Two slim struts keep a hanging test figure from swinging and twisting. They run from a yoke at its waist to the top of a cage behind it. Design the strut.

At the figure's end it is held rigidly in a blind bore of the yoke, about 20 mm deep; the yoke will be bored to suit. At the other end it carries a female rod end, M8, with the eye's centre 36 mm from its mouth and 16 mm of thread. From the bottom of the yoke's bore to the eye's centre is 724 mm, and the rod end must allow for adjusting the figure until it hangs plumb.

The figure's twist bends the strut at the yoke with up to 10 N m, fully reversed, 45 times a minute, 8 hours a day. 24 a year.

At 45 reversals a minute, eight hours a day, the strut passes five million cycles in a year, so the fatigue limit decides. An 8 mm round bar has a section modulus of 50.3 mm³, and 10 N m gives 199 MPa. That is about the limit for bright drawn C45 where a bore grips it, so there is no reserve at the worst load. At 7 mm it would be 297 MPa and would break. 
A bar that works at its limit all day will not do, so the strut is 10 mm thick: the section modulus is then 98.2 mm³ and the stress 102 MPa, about half the limit. In aluminium even 10 mm would fail. The yoke's designer is asked for bores of 10.1 mm, which leave 0.05 mm all round for the adhesive.

Eight millimetres would suit the M8 rod end without a turned-down end. The 10 mm bar needs one: its last 25 mm is turned to 8 mm for the thread, close to the eye, where the bar hardly bends. The shoulder lies 47 mm from the eye's centre, so the moment there is 10 × 47 / 724 = 0.65 N m, which gives 24 MPa in the thread's 6.5 mm core. The rest of the strut is plain cut stock, with 0.5 mm chamfers at both ends. The yoke end stays smooth, because a thread there would notch the bar where it bends most.

The length is 724 - 36 + 16 - 2 = 702 mm. The 2 mm left free in the rod end's thread lets the rod end be screwed in or out to plumb the figure.

The part in CadQuery (millimetres):

```python
"""Stay, along z, with z = 0 at half its length. The low end is plain, and bonded into the yoke; the high end is turned down for the rod end."""

import math
import cadquery as cq

FIGURE_X, FIGURE_Z = -560, 107  # where it hangs
STAY_AT = (78, 1057)
CAGE_H = 880
STAY_END_D, STAY_END_WIDTH, STAY_END_REACH, STAY_END_THREAD = 8, 19, 36, 16  # female M8, with an eye bored for an M6 screw
ROD_SPARE = 2
ROD_SPACER = (12, 9, 6.2, 8)
WAIST_BRACKET_PIN = 31
STAY_FOOT_X = 232
STAY_SPREAD = 8
STAY_ROOT = 16
STAY_D = 10  # at 8 the twist would work it at its fatigue limit
ROD_THREAD = 25  # turned down to the rod end's thread

STAY_HINGE = cq.Vector(FIGURE_X + STAY_AT[0] + WAIST_BRACKET_PIN, 0, FIGURE_Z + STAY_AT[1])
STAY_WAY = cq.Vector(STAY_FOOT_X, 0, CAGE_H + ROD_SPACER[3] + STAY_END_WIDTH / 2) - STAY_HINGE
STAY_REACH = STAY_WAY.Length
STAY = (STAY_REACH - STAY_ROOT) / math.cos(math.radians(STAY_SPREAD))  # set so that the figure hangs plumb

half = (STAY - (STAY_END_REACH - STAY_END_THREAD + ROD_SPARE)) / 2
edge = 0.5

result = (
    cq.Workplane("XY", origin=(0, 0, -half))
    .circle(STAY_D / 2)
    .extrude(2 * half - ROD_THREAD)
    .faces(">Z")
    .workplane()
    .circle(STAY_END_D / 2)
    .extrude(ROD_THREAD)
    .faces("<Z or >Z")
    .edges()
    .chamfer(edge)
)
```
